A table top for a robot arm rests between two long beams; this is the right one. Measure along from its front end and up from its underside.

- Front end: butts against a post. One M8 screw comes through the post, 15 mm up.
- Middle post: 30 x 60 mm, with M8 threads in its head at 420 and 450 mm along.
- Six table panels, 120 mm wide and 30 thick, lie side by side from 0 to 720 mm, with their tops 60 mm up. Each has two M8 threads in its end, 15 and 105 mm from its front edge, 45 mm up.
- A rear cross beam has M8 threads at 735 mm along, 15 and 45 mm up.
- A stop button clamps to the outer side with two M6 nuts, 15 mm up, at 59 and 141 mm.
- Load: about 410 N from the arm, 150 mm along. Behind the middle post the beam has no support.
- Screw heads must not stand out. 50 a year.

The table's top lies 60 mm above the post's head, so a 30 x 60 mm slotted profile fits exactly, standing on its narrow side where it is stiffest against the arm's load. It is sawn to 750 mm from 6063-T6, which brings it flush with the back of the rear cross beam.

Everything screws through this beam into the ends of its neighbours. Fourteen cross holes serve the panels and the cross beam, and two upright ones go down through the full 60 mm into the middle post. Each has a 14 mm counterbore, 9 mm deep, that hides the 13 mm head of an M8 screw. The closest upright and cross holes are 15 mm apart along the beam, so their counterbores just miss each other.

At the front only the lower core is tapped, 17 mm deep, because the post sends one screw there. The slots stay open and take the stop button's nuts without more holes. The rear end is exposed, so its edges are broken by 0.3 mm before black anodising.

The model, in build123d:

```python
"""Right beam, centred on the origin: z runs along it from the front end (-375), x up from the underside (-30), and +y is the outer side."""

import math
from build123d import *

GRID, SLOT, LIP, SLOT_DEPTH, CORE = 30, 8.2, 2.2, 9, 6.8
FRAME_L = 780
END_Y = (FRAME_L - GRID) / 2
MID_POST_Y = 75
PANEL_CELLS, PANEL_COUNT = 4, 6
PANEL_Y = [(k - (PANEL_COUNT - 1) / 2) * PANEL_CELLS * GRID for k in range(PANEL_COUNT)]
PANEL_CORES = (-1.5 * GRID, 1.5 * GRID)
FRAME_SLEEVE = (14, 26, 3, 0.3)  # only the first figure is used, as the diameter of plain holes; this beam has none
PITCH = {2: 0.4, 2.5: 0.45, 3: 0.5, 4: 0.7, 5: 0.8, 6: 1, 8: 1.25, 10: 1.5, 16: 1.5, 22: 1, 24: 1}
CLEAR = {2: 2.4, 3: 3.4, 4: 4.5, 5: 5.5, 6: 6.6, 8: 9, 10: 10.5}
CUT = Mode.SUBTRACT
X, Y, Z = Vector(1, 0, 0), Vector(0, 1, 0), Vector(0, 0, 1)


def sin(degrees):
    return math.sin(math.radians(degrees))


def tan(degrees):
    return math.tan(math.radians(degrees))


def outline(points, plane=Plane.XY, chamfers=False):
    """A face through points (u, v); a third number rounds that corner, or chamfers it."""
    edges, corners = [], []
    for k, point in enumerate(points):
        before, here, after = (Vector(*points[(k + i) % len(points)][:2]) for i in (-1, 0, 1))
        size = point[2] if len(point) > 2 else 0
        back, on = (before - here).normalized(), (after - here).normalized()
        half = back.get_angle(on) / 2
        leg = size if chamfers or not size else size / tan(half)
        corners.append((here + back * leg, here + on * leg))
        if size and chamfers:
            edges.append(Edge.make_line(*corners[-1]))
        elif size:
            edges.append(Edge.make_three_point_arc(corners[-1][0], here + (back + on).normalized() * (size / sin(half) - size), corners[-1][1]))
    edges += [Edge.make_line(a[1], b[0]) for a, b in zip(corners, corners[1:] + corners[:1]) if (a[1] - b[0]).length > 1e-6]
    face = Face(Wire(edges))
    return plane * (face if face.normal_at().Z > 0 else -face)


def half_section(points):
    """The half section (radius, z, chamfer) of a round piece."""
    return outline(points, Plane.XZ, chamfers=True)


def spot(place, x=0, y=0, z=0):
    return (place * Pos(x, y, z)).position


def way_of(place, x=0, y=0, z=1):
    return spot(place, x, y, z) - place.position


def sink(places, points):
    tool = Solid.revolve(half_section([(0, points[0][1]), *points, (0, points[-1][1])]), 360, Axis.Z)
    add([place * tool for place in places], mode=CUT)


def drill(places, d, depth, above=0):
    """Holes that start at each place and go down its z."""
    sink(places, [(d / 2, above), (d / 2, -depth)])


def tap(places, d, depth, blind=False, above=0):
    """Tapped holes at the major diameter; a blind one is drilled three pitches deeper."""
    core = (d - PITCH[d]) / 2
    sink(places, [(d / 2, above), (d / 2, -depth), *([(core, -depth), (core, -depth - 3 * PITCH[d])] if blind else [])])


def counterbore(places, d, head, head_depth, depth):
    sink(places, [(head / 2, 0), (head / 2, -head_depth), (CLEAR[d] / 2, -head_depth), (CLEAR[d] / 2, -depth)])


def about(size, centre=0):
    return centre - size / 2, centre + size / 2


def facing(x, y, z, way):
    return Location(Plane((x, y, z), z_dir=way))


def oblong(us, vs, radius=0):
    return [(us[0], vs[0], radius), (us[1], vs[0], radius), (us[1], vs[1], radius), (us[0], vs[1], radius)]


def profile_section(cells):
    """Outline and hollows of a profile that is so many cells wide along x, and the centres of its cores."""
    half, neck, floor = GRID / 2, SLOT / 2, GRID / 2 - SLOT_DEPTH
    slot = [(neck, half), (neck, half - LIP), (8.25, half - LIP), (8.25, 9.7), (4.55, floor)]
    slot += [(-u, v) for u, v in slot[::-1]]
    cores = [(k - (cells - 1) / 2) * GRID for k in range(cells)]
    edge = cores[-1] + half
    side = [(edge, half, 1.5), *((x + u, v) for x in cores[::-1] for u, v in slot), (-edge, half, 1.5), *((cores[0] - v, u) for u, v in slot)]
    quarter = [(9, 4.55), (4.6, 8.95), (4.6, half - LIP)]
    right = [*((u, -v) for u, v in quarter[::-1]), *quarter]
    between = [[(x + half + s * u, s * v) for s in (1, -1) for u, v in right] for x in cores[:-1]]
    corners = [[p[:2] for p in oblong(about(3.2, u * (edge - 3.4)), about(3.2, v * (half - 3.4)))] for u in (-1, 1) for v in (-1, 1)]
    return [*side, *((-p[0], -p[1], *p[2:]) for p in side)], [*between, *corners], cores


def across(cells, place):
    """A profile's size along a cross hole."""
    return GRID * (cells if abs(way_of(place).X) > 0.9 else 1)


BEAM_L = FRAME_L - GRID
BEAM_SCREWS = [*((GRID / 2, y + core) for y in PANEL_Y for core in PANEL_CORES), (-GRID / 2, END_Y), (GRID / 2, END_Y)]
MID_POST_CORES = about(GRID, MID_POST_Y)
BEAM_END, END_BEAM_CORES, PANEL_ENDS = [(-GRID / 2, -1)], *([(x, end) for x in cores for end in (-1, 1)] for cores in (about(GRID), PANEL_CORES))


def beam_holes(side):
    return [*(facing(x, side * GRID / 2, y - GRID / 2, Y * side) for x, y in BEAM_SCREWS), *(facing(GRID, 0, y - GRID / 2, X) for y in MID_POST_CORES)]


cells = 2
length = BEAM_L
tapped = BEAM_END
bolted = beam_holes(1)
plain = ()

edge, hollows, cores = profile_section(cells)
with BuildPart() as part:
    with BuildSketch(Plane.XY.offset(-length / 2)):
        add(outline(edge))
        add([outline(hollow) for hollow in hollows], mode=CUT)
        with Locations(*((x, 0) for x in cores)):
            Circle(CORE / 2, mode=CUT)
    extrude(amount=length)
    if tapped:
        tap([facing(x, 0, end * length / 2, Z * end) for x, end in tapped], 8, 17)
    for place in bolted:
        counterbore([place], 8, 14, SLOT_DEPTH, across(cells, place))
    if plain:
        drill(plain, FRAME_SLEEVE[0], GRID)

result = part.part
```
